Design the piece that carries the aerials at the tail of a drone. Datum: midway between two posts, on the lower hub plate; −y points aft.

1. The posts are 6 mm across, at x ±10, and stand 30 mm high between the hub plates. The piece goes over them before the upper plate is fitted, and nothing else holds it.
2. The upper plate ends at y −5.
3. A video aerial screws down from above onto an SMA bulkhead socket, which needs a 6.5 mm hole and has an 8 mm hexagon below. The aerial's plug must clear the upper plate, and the socket must not turn.
4. Two receiver aerial wires, just over 1 mm thick, are to be held up and spread apart.
5. Leads come aft from inside the hub.
6. Nothing may rise more than 42 mm above the lower plate, whose upper face is 8 mm above the ground.

It is used outdoors and will be knocked. 300 are needed a year.

Nothing but the posts and plates holds this piece, so it has two sleeves exactly as tall as the 30 mm gap. Their 6.6 mm bores slide over the posts, and the upper plate then traps them.

The shape has a shelf and two slanting horns, and 300 a year will not pay for a mould. I print it in PA12 powder, which needs no supports under them.

The socket stands 10 mm aft of the posts, 5 mm beyond the upper plate's edge, so its plug passes. Under the shelf an 8.4 mm channel takes the hexagon and keeps it from turning. It also thins the 5 mm shelf to 2 mm where the socket clamps.

The horns rise at 42 degrees and splay outward, with a 1.5 mm bore for each wire. They taper from 5.8 mm at the root to 3.2 mm, because nylon is stiff and a knock loads the root most. Their tips reach 42 mm. Leads pass through a 10 mm hole in the web between the sleeves.

CAD program (OpenSCAD, mm):

```openscad
// Aerial holder. Slides over the two tail standoffs and fills the gap between the hub plates.

$fn = 96;
eps = 0.01;

HEIGHT = 50;  // greatest, from the ground
GAP = 30;  // between the hub plates
PLATE_T = 2;  // top, bottom and camera plates
M3_HEAD_H = 3;
STANDOFF_D = 6;
LEAD_IN = 0.5;
MOTOR_CLAMP_H = 36;  // clamps at the drone's motors; helps to set the lower plate's height above the ground, DECK_Z
MOUNT_UNDERSIDE_Z = M3_HEAD_H;
TUBE_Z = MOUNT_UNDERSIDE_Z + PLATE_T + MOTOR_CLAMP_H / 2;
DECK_Z = TUBE_Z - GAP / 2;
TAIL_POST_PITCH = 20;
SLEEVE_D = 9.5;
SLEEVE_PLAY = 0.6;
HOLDER_WEB_T = 2.5;
WEB_HOLE_D = 10;
SHELF_W = 20.5;
SHELF_REACH = 14.5;
SHELF_R = 1.5;
SHELF_Z = 21;
SHELF_T = 5;
SMA_D = 6.5;  // SMA bulkhead socket; its plug clears the top plate's edge
SMA_REACH = 10;
SMA_FLATS = 8.4;  // a channel keeps the socket's 8 mm hexagon from turning
SMA_PANEL_T = 2;
HORN_ROOT_D = 5.8;  // stouter at the root than a flexible horn, as nylon must bear a knock
HORN_TIP_D = 3.2;
HORN_X = 7.3;
HORN_REACH = 9.5;
HORN_SPLAY = 19;
HORN_BORE = 1.5;  // takes a receiver's aerial wire
HORN_RISE = 42;

horn_z = SHELF_Z + SHELF_T / 2;
horn_l = (HEIGHT - DECK_Z - horn_z - HORN_TIP_D / 2 * cos(HORN_RISE)) / sin(HORN_RISE);

module at_posts() {
    for (side = [-1, 1])
        translate([side * TAIL_POST_PITCH / 2, 0, 0])
            children();
}

module at_horns() {
    for (side = [-1, 1])
        translate([side * HORN_X, -HORN_REACH, horn_z])
            rotate([90 - HORN_RISE, 0, side * HORN_SPLAY])
                children();
}

module web() {
    translate([-TAIL_POST_PITCH / 2, -1.5 * HOLDER_WEB_T, 0])
        cube([TAIL_POST_PITCH, HOLDER_WEB_T, SHELF_Z + SHELF_T]);
}

module shelf() {
    translate([0, 0, SHELF_Z])
        linear_extrude(SHELF_T)
            hull() {
                translate([-SHELF_W / 2, SHELF_R - SHELF_REACH])
                    square([SHELF_W, SHELF_REACH - SHELF_R - HOLDER_WEB_T]);
                for (side = [-1, 1])
                    translate([side * (SHELF_W / 2 - SHELF_R), SHELF_R - SHELF_REACH])
                        circle(SHELF_R);
            }
}

// Standoff bore with a lead-in at each mouth
module post_bore() {
    r = (STANDOFF_D + SLEEVE_PLAY) / 2;
    rotate_extrude()
        polygon([
            [0, -eps],
            [r + LEAD_IN + eps, -eps],
            [r, LEAD_IN],
            [r, GAP - LEAD_IN],
            [r + LEAD_IN + eps, GAP + eps],
            [0, GAP + eps]
        ]);
}

difference() {
    union() {
        at_posts() cylinder(d = SLEEVE_D, h = GAP);
        web();
        // Shelf for the video aerial's socket
        shelf();
        // Two horns spread the receiver's aerial wires
        at_horns() cylinder(d1 = HORN_ROOT_D, d2 = HORN_TIP_D, h = horn_l);
    }

    // The aerial leads come out of the hub through the web
    translate([0, 0, SHELF_Z / 2])
        rotate([90, 0, 0])
            cylinder(d = WEB_HOLE_D, h = SLEEVE_D);

    // SMA socket and the channel for its hexagon
    translate([0, -SMA_REACH, SHELF_Z - eps])
        cylinder(d = SMA_D, h = SHELF_T + 2 * eps);
    translate([-SMA_FLATS / 2, -SHELF_REACH - eps, SHELF_Z - eps])
        cube([SMA_FLATS, SHELF_REACH - 2 * HOLDER_WEB_T + eps, SHELF_T - SMA_PANEL_T + eps]);

    at_horns()
        translate([0, 0, -SHELF_T])
            cylinder(d = HORN_BORE, h = horn_l + SHELF_T + eps);

    at_posts() post_bore();
}
```
